Nine rollers a side carry a 147 kg baggage robot and its 32 kg bag on the inside of its rubber tracks. This is the body that joins one roller's two polyurethane wheels and turns on a standing axle of 18 mm. Taking the roller's middle as datum, the wheels are centred 64.5 to each side and are up to 105 wide, with bores of 35.1 that stretch on. A row of 19 mm track lugs runs between them. Two sealed 6002 bearings (15 × 32 × 9) have their outer faces 117 from the middle. Over a threshold, one roller may carry half the machine, 880 N. The robot works in spray and grit, and 720 of these are needed each year.

At 720 a year this should be little more than a cut length of stock. A 6061 tube of 36 × 3 does it: the outside stays as bought apart from a knurl under the wheels, and only the two bearing seats are bored.

The 36 mm outside stretches the 35.1 wheel bores by 2.6 %, which grips them without glue. The 30 bore clears the 18 axle and leaves a 1 mm shoulder behind each 32 mm bearing. The seats are 9 deep, so the bearings end flush with the tube at 234 overall, and 2 mm of wall remains round them.

With 880 N shared by two wheels, each 48 mm inboard of its bearing, the bending moment is 440 × 48 = 21 N m. On a section modulus of 2,370 mm³ that is 9 N/mm². Half-millimetre chamfers at both mouths start the wheels and the bearings.

CAD program (CadQuery, mm):

```python
"""Roller hub. Knurled where the two wheels are pressed on."""

import cadquery as cq

LEAD_IN = 0.5
M7 = -0.01
HUB_D = 36
HUB_BORE = 30
HUB_HALF = 117
BEARINGS = {"6002": (15, 32, 9, 20.4), "6204": (20, 47, 14, 28.6), "6804": (20, 32, 7, 23.8), "6901": (12, 24, 6, 15.8), "6903": (17, 30, 7, 21.2)}


def bearing_seat(number):
    """The bore and the depth that a housing has for this bearing."""
    return BEARINGS[number][1] + M7, BEARINGS[number][2]


d = HUB_D
bore = HUB_BORE
half = HUB_HALF
bearing = "6002"

seat, wide = bearing_seat(bearing)
tube = (
    cq.Workplane("XY")
    .circle(d / 2)
    .circle(bore / 2)
    .extrude(half, both=True)
    .faces(">Z").workplane(origin=(0, 0, 0)).hole(seat, wide)
    .faces("<Z").workplane(origin=(0, 0, 0)).hole(seat, wide)
    .faces("<Z or >Z").edges().chamfer(LEAD_IN)
)

result = tube
```
